Two armrests of a wheelchair need posts that stand on a bracket under the seat.

- Datum: the bracket's top face (z = 0), the seat's middle (y = 0) and the line of two M8 bolts at y = ±66 mm (x = 0, forward positive). The bracket supports out to y = ±78.
- The seat frame's lower edges lie at z = 12.7.
- Seat tubes reach out to y = ±229.3 at heights of 59 to 88 mm.
- The armrests sit at y = ±238, x = 105, z = 294.
- Each is secured by two M8 screws, at x = 35, z = 151 and at x = 57, z = 217.
- Each armrest slips over its post with a socket of 40.8 mm (along x) by 13.5 mm, which runs from z = 114 to its roof at z = 237 and leans forward by 18 degrees.
- Load: 760 N on one armrest, 15 degrees outward.
- Ten sets a year.

One U serves both sides, so the load of one armrest crosses the bracket in unbroken metal. It is cut from 5052-H32 plate, which folds at this thickness with a 25.4 mm inside radius. The gap under the seat frame sets the thickness at 12.7 mm.

At a bracket bolt the load bends the bar by 734 × 0.172 + 197 × 0.287 = 183 N m. A width of 68 mm, less the 9 mm hole, gives 115 MPa against a yield near 190. At 40 mm wide it would reach 220 MPa and yield. So the bar is 68 mm wide in the middle and tapers to 40 mm toward the bends. The armrest lies 105 mm ahead of the bolts, so the load also twists the bar by 734 × 0.105 = 77 N m. That adds about 30 MPa of shear at the bolt: √(115² + 3 × 30²) = 126 MPa in all, which still holds.

The legs pass 2 mm outside the seat tubes, then lean forward by 18 degrees toward the armrests. The legs' lean is cut in the flat. The M8 holes are tapped right through them.

The part in FreeCAD (millimetres):

```python
"""Armrest bar. One U for both armrests, bolted and not welded. z = 0 is its underside; x points to the rear here, and the bracket bolts lie at x = -67.
Heights among the constants count from the floor."""

import math
import FreeCAD as App
import Part
from FreeCAD import Vector

INCH = 25.4
PLATE_XL = 12.7
CLEAR = {3: 3.4, 4: 4.5, 5: 5.5, 6: 6.6, 8: 9, 10: 11}
SEAT_Y = 215
SEAT_TUBE_D = INCH * 9 / 8
BEARER_T = PLATE_XL
BEARER_TOP = 466
BEARER_Z = BEARER_TOP - BEARER_T
BRACKET_SCREW_Y = 66
BAR_X, BAR_W, BAR_T, BAR_R, BAR_LEAN, BAR_TOP = -67, 40, PLATE_XL, 25.4, 18, 690
BAR_ROOT_W, BAR_TAPER = 68, (80, 200)  # wider under the seat, where it bends most
BAR_SCREW_Z = (604, 670)
BAR_Y = SEAT_Y + SEAT_TUBE_D / 2 + 2 + BAR_T / 2
BAR_KNEE = BEARER_TOP + BAR_R + 4  # the legs lean forward from here
BAR_TOP_X = BAR_X - (BAR_TOP - BAR_KNEE) * math.tan(math.radians(BAR_LEAN))


def outline(*corners):
    """A face through corners (x, y) or (x, y, radius)."""
    points = [Vector(c[0], c[1], 0) for c in corners]
    starts, ends, arcs = [], [], []
    for k, (p, c) in enumerate(zip(points, corners)):
        if len(c) == 2:
            starts.append(p)
            ends.append(p)
            arcs.append(None)
            continue
        r = c[2]
        a = (points[k - 1] - p).normalize()
        b = (points[(k + 1) % len(points)] - p).normalize()
        half = a.getAngle(b) / 2
        start = p + a * (r / math.tan(half))
        end = p + b * (r / math.tan(half))
        middle = p + (a + b).normalize() * (r / math.sin(half) - r)
        starts.append(start)
        ends.append(end)
        arcs.append(Part.Arc(start, middle, end).toShape())
    edges = []
    for k, arc in enumerate(arcs):
        edges.append(Part.LineSegment(ends[k - 1], starts[k]).toShape())
        if arc:
            edges.append(arc)
    return Part.Face(Part.Wire(edges))


BRACKET_BOLTS = [(BAR_X, s * BRACKET_SCREW_Y) for s in (-1, 1)]
BAR_SLOPE = math.tan(math.radians(BAR_LEAN))


def bar_x(z):
    return BAR_X - (z - BAR_KNEE) * BAR_SLOPE


y, top, knee, w = BAR_Y + BAR_T / 2, BAR_TOP - BEARER_Z, BAR_KNEE - BEARER_Z, BAR_W / 2
inner = y - BAR_T

section = outline(
    (-y, top), (-y, 0, BAR_R + BAR_T), (y, 0, BAR_R + BAR_T), (y, top),
    (inner, top), (inner, BAR_T, BAR_R), (-inner, BAR_T, BAR_R), (-inner, top),
)
# x, y of the section become y, z
section.Placement = App.Placement(Vector(-200, 0, 0), App.Rotation(Vector(1, 1, 1), 120))
bar = section.extrude(Vector(400, 0, 0))

side = [(BAR_X - w, 0), (BAR_X + w, 0), (BAR_X + w, knee), (BAR_TOP_X + w, top), (BAR_TOP_X - w, top), (BAR_X - w, knee)]
side_wire = Part.makePolygon([Vector(a, -y - 1, b) for a, b in side + side[:1]])
bar = bar.common(Part.Face(side_wire).extrude(Vector(0, 2 * y + 2, 0)))

edge = [(w, -BAR_TAPER[1]), (BAR_ROOT_W / 2, -BAR_TAPER[0], 100), (BAR_ROOT_W / 2, BAR_TAPER[0], 100), (w, BAR_TAPER[1])]
root = outline(*edge, *((-a, *rest) for a, *rest in edge[::-1])).extrude(Vector(0, 0, BAR_T))
root.translate(Vector(BAR_X, 0, 0))
bar = bar.fuse(root).removeSplitter()

holes = [Part.makeCylinder(8 / 2, 2 * y + 2, Vector(bar_x(z), -y - 1, z - BEARER_Z), Vector(0, 1, 0)) for z in BAR_SCREW_Z]
holes += [Part.makeCylinder(CLEAR[8] / 2, 3 * BAR_T, Vector(bx, by, -BAR_T)) for bx, by in BRACKET_BOLTS]

result = bar.cut(holes).removeSplitter()
Part.show(result)
```
